Please design the top of a round indoor cleaning robot. Datum: robot centre at floor level, z up, front −y, mm.

- Chassis wall top: z 68, radius 160 ahead of y 14, 166 behind.
- Chassis posts: tops at z 55, at (±30, −106), (±148.5, 45.5), (±123, 93).
- Cover disc: radius 154.5, underside z 74.
- Scanner: hangs at z 61 from radius 46 about (0, −22), at 90, 140, 195 and 285°. Its 79 mm bead rises through the top and slides 1.6 back.
- Key board: top z 67.6, held at (0, −108.5) and (±21, −91.5). Key stems, 6 across, at (±13, −100); lamp at (0, −91).
- Wheel hoods: up to z 73.5, x ±104 to ±127, y ±11.
- Bumper: slides over z 71, inner radius 159.6. Two 2 mm fins at x ±50, rear edges y −152, must stop after 4 mm under 34 N together. Two more, x ±160.5 to ±171, y −7 to −5, must keep it from coming off forward; a hit on a flank moves one of them 5.6 back and 2.8 inward.
- Parts to keep down from above: box, top z 67.6, along x −95, y 58 to 119, and x 95, y 58 to 65, in front of its filler well; spring contacts, z 68, at (−100, 44.6); inlet frame, z 67.9, at (−16, 43.5); air duct, z 67.6, at (48, −65.4) and (26, 38.6); drop switches, z 65.3, at (±122.5, −38.4); the scanner's turret spring, z 65.5, at (10, 21).
- Box catch: its barb, x ±6, rear face y 163.6, top z 70.3, needs a strike behind it, and drops 2.8 to let go.

We need 60,000 a year.

The scanner, keys and cover disc all hang on or lie on one surface, so I make a single ABS moulding. Its deck is 2 mm thick, from z 72 to 74, with the disc lying flat on top.

Outside the deck a ledge drops to z 71 for the bumper. Slots in it end at y −148, so the fins at x ±50 stop after 4 mm. Each of these brings 17 N onto a 2 × 2 mm contact, about 4 MPa. The side fins' slots begin at y −7, which keeps the bumper from coming off forward, and leave 6.4 mm behind each fin and 2.8 mm inside it for a hit on a flank. The mould is gated at this ledge, where the bumper hides the mark.

Six bosses reach 17 mm down to the chassis posts, and shorter ones carry the scanner and key board. The outer four of the six stand at the deck's edge, where pilot holes as deep as the bosses would break out at z 72 into the open groove round the disc. So the holes in all six are 15 mm deep, and end at z 70 with at least 2 mm of plastic over them. The bead's opening is 80 mm wide and lengthened by 1.4 mm. That leaves 1.9 mm behind the bead, so its 1.6 mm slide never touches the shell. The wheel hoods pass through openings that the disc covers. Behind the bumper, a bevelled rim closes the top down to the chassis wall.

CAD program (CadQuery, mm):

```python
"""Upper shell. Deck under the glossy plate, ledge for the bumper, and the bevelled rim of the rear half."""

import math
import cadquery as cq

WALL = 2
THIN = 1.6
DRAFT = 0.6
LEAD = 0.3
BOSS = 6
PILOT = 2.3
S_BOSS = 4.8
S_PILOT = 1.7
BODY_R, REAR_R, FRONT_R = 172.5, 166, 160  # bumper, rear wall, wall behind the bumper
SEAM = 68
LEDGE, DECK, DECK_TOP, TOP = 71, 72, 74, 76
PLATE_R, GAP_R = 154.5, 159.6  # glossy plate; the bumper's inner edge
STEP_Y = 14
BUMP = 4
BUMP_SWING, SWING_AFTER = 0.95, 2.8  # a hit on a flank swings the bumper about its nose by so many degrees, and draws it in so far
GUIDE_Y, PUSHER_X, PUSHER_Y = -7, 50, -152  # bumper ribs: side guides and switch pushers
KEY_X = 13
KEY_Y = -100
LAMP_Y = -91
SHELL_SCREWS = [(30, -106), (148.5, 45.5), (123, 93)]  # and their mirror images
TOWER_TOP = 55  # where chassis towers meet the shell's bosses
ROOF = 57.5
DROP_SWITCH = (122.5, -37.6)
FRAME_Y = (42.8, 44.3)
SCAN_Y = -22
BEAD_D = 79
SCAN_Z = 59
SCAN_EAR_R = 46
SCAN_EAR_ANGLES = (90, 140, 195, 285)
TURRET_STROKE = 1.6
FINGER_X = 10
FINGER_Y = 36
TURRET_SPRING_L = 8.5
DUCT_Z = (55.5, 66)
BOARD_T = 1.6
KEY_BOARD_Z = 66
KEY_BOARD_SCREWS = [(0, -8.5), (21, 8.5), (-21, 8.5)]
BOX_Y = 46
CATCH_Y = (153, 163.6)
LINK_X = -100


def polar(r, angle, centre=(0, 0)):
    return centre[0] + r * math.cos(math.radians(angle)), centre[1] + r * math.sin(math.radians(angle))


def both(points):
    return [(side * x, y) for side in (1, -1) for x, y in points]


def lean(height):
    """How far a drafted wall moves over that height."""
    return height * math.tan(math.radians(DRAFT))


def block(x0, x1, y0, y1, z0, z1, draft=0):
    """A block at true size at z0, narrowing toward z1."""
    return (
        cq.Workplane("XY", origin=((x0 + x1) / 2, (y0 + y1) / 2, z0))
        .rect(x1 - x0, y1 - y0)
        .extrude(z1 - z0, taper=draft)
    )


def blocks(x0, x1, y0, y1, z0, z1, draft=0):
    """A block and its mirror image."""
    return block(x0, x1, y0, y1, z0, z1, draft).mirror("YZ", union=True)


def cylinder(d, z0, z1, at=((0, 0),)):
    return cq.Workplane("XY", origin=(0, 0, z0)).pushPoints(list(at)).circle(d / 2).extrude(z1 - z0)


def turned(profile, arc=360, middle=0):
    """A profile of (r, z) revolved about z; part of a turn lies evenly about the angle middle."""
    return (
        cq.Workplane("XZ")
        .polyline(profile)
        .close()
        .revolve(arc, (0, 0, 0), (0, 1, 0))
        .rotate((0, 0, 0), (0, 0, 1), middle - arc / 2)
    )


def cones(r0, r1, z0, z1, at):
    """Round posts of radius r0 at z0 and r1 at z1."""
    post = turned([(0, z0), (r0, z0), (r1, z1), (0, z1)]).val()
    return cq.Workplane("XY").pushPoints(at).eachpoint(lambda loc: post.moved(loc), True)


def screw_boss(body, at, root, tip, depth, small=False):
    """Bosses for thread-forming screws that enter at the tip; slender and deep pilot holes are drafted."""
    r = (S_BOSS if small else BOSS) / 2
    pilot = (S_PILOT if small else PILOT) / 2
    half = lean(root - tip) / 2
    narrowing = lean(depth) if small or depth > 9.5 else 0
    return (
        body.union(cones(r + half, r - half, root, tip, at))
        .cut(cones(pilot, pilot - narrowing, tip, tip + depth, at))
        .cut(cones(pilot + LEAD, pilot, tip, tip + LEAD, at))
    )


SCAN_SCREWS = [polar(SCAN_EAR_R, a) for a in SCAN_EAR_ANGLES]
RIM_ARC = 180 - 2 * math.degrees(math.asin(STEP_Y / REAR_R))

rim = [(157.5, LEDGE - WALL), (157.6, TOP), (159, TOP), (REAR_R - 0.6, TOP - 2.4), (REAR_R - 0.1, TOP - 3.2), (REAR_R, SEAM), (REAR_R - 1.8, SEAM)]
scanner = [(x, y + SCAN_Y) for x, y in SCAN_SCREWS]
guide_end = GAP_R + 0.9 - (BODY_R + GUIDE_Y + WALL) * math.sin(math.radians(BUMP_SWING))

front_ledge = cylinder(327, LEDGE - WALL, LEDGE).intersect(block(-180, 180, -180, STEP_Y + 1, LEDGE - WALL, LEDGE))
front_wall = (
    cq.Workplane("XY", origin=(0, 0, SEAM))
    .circle(FRONT_R)
    .circle(FRONT_R - 1.6)
    .extrude(LEDGE - WALL - SEAM)
    .intersect(block(-180, 180, -180, STEP_Y, SEAM, LEDGE - WALL))
)
shell = (
    cylinder(2 * PLATE_R, LEDGE, DECK_TOP)
    .union(cylinder(2 * PLATE_R + 7, LEDGE - WALL, LEDGE))
    .union(front_ledge)
    .union(blocks(GAP_R, 165.7, GUIDE_Y - 6, GUIDE_Y, LEDGE - WALL, LEDGE))
    .union(turned([*rim, (REAR_R - 1.8, LEDGE - WALL)], RIM_ARC, 90))
    .cut(turned([(REAR_R - 1.8, SEAM), (REAR_R - 1.9, DECK), (159.4, DECK + 1.8), (159.3, SEAM)], RIM_ARC - 1.4, 90))
    .union(front_wall)
    .cut(cylinder(2 * PLATE_R - 2 * WALL, SEAM, DECK))
)

# Underside
shell = screw_boss(shell, both(SHELL_SCREWS), DECK, TOWER_TOP, DECK - WALL - TOWER_TOP)  # blind: the outer four stand partly under the open groove
shell = screw_boss(shell, scanner, DECK, SCAN_Z + WALL, 9.5)
shell = screw_boss(shell, [(x, y + KEY_Y) for x, y in KEY_BOARD_SCREWS], DECK, KEY_BOARD_Z + BOARD_T, 5.4, small=True)
shell = (
    shell
    .union(blocks(94, 95.4, BOX_Y + 12, 119, DECK, SEAM - 0.1, DRAFT))  # keep the box down
    .union(block(-6.5, 6.5, CATCH_Y[1] + 0.3, REAR_R - 1, DECK, SEAM))  # strike for the box's catch
    # keep the spring contacts and the inlet frame down
    .union(block(LINK_X - 4, LINK_X + 4, BOX_Y - 2.2, BOX_Y - 0.6, DECK, SEAM, DRAFT))
    .union(block(-20, -12, *FRAME_Y, DECK, SEAM, DRAFT))
    # and the turret's spring in its trough
    .union(block(FINGER_X - 0.7, FINGER_X + 0.7, SCAN_Y + FINGER_Y + 5, SCAN_Y + FINGER_Y + TURRET_SPRING_L, DECK, SCAN_Z + WALL + 5, DRAFT))
    # keep the duct on its seals
    .union(block(44, 52, -66, -64.8, DECK, DUCT_Z[1] + THIN + 0.1, DRAFT))
    .union(block(22, 30, 38, 39.2, DECK, DUCT_Z[1] + THIN + 0.1, DRAFT))
    # keep the drop switches on their pegs
    .union(blocks(DROP_SWITCH[0] - 3, DROP_SWITCH[0] + 3, DROP_SWITCH[1] - 1.4, DROP_SWITCH[1] - 0.2, DECK, ROOF + WALL + 6.1, DRAFT))
)

# Openings
turret_travel = TURRET_STROKE - 0.2
turret_opening = (
    cq.Workplane("XY", origin=(0, SCAN_Y + turret_travel / 2, SEAM))
    .slot2D(BEAD_D + 1 + turret_travel, BEAD_D + 1, 90)
    .extrude(DECK_TOP - SEAM)
)
shell = (
    shell.cut(turret_opening)
    .cut(cylinder(10, SEAM, DECK_TOP, both([(KEY_X, KEY_Y)])))
    .cut(cylinder(3, SEAM, DECK_TOP, [(0, LAMP_Y)]))
    .cut(blocks(103, 127.5, -15, 15, SEAM, DECK_TOP))
    .cut(blocks(guide_end, 170, GUIDE_Y, GUIDE_Y + WALL + 2 * SWING_AFTER + 0.8, SEAM, LEDGE))
    .cut(blocks(PUSHER_X - 1.9, PUSHER_X + 1.9, -170, PUSHER_Y + BUMP, SEAM, LEDGE))
)

result = shell
```
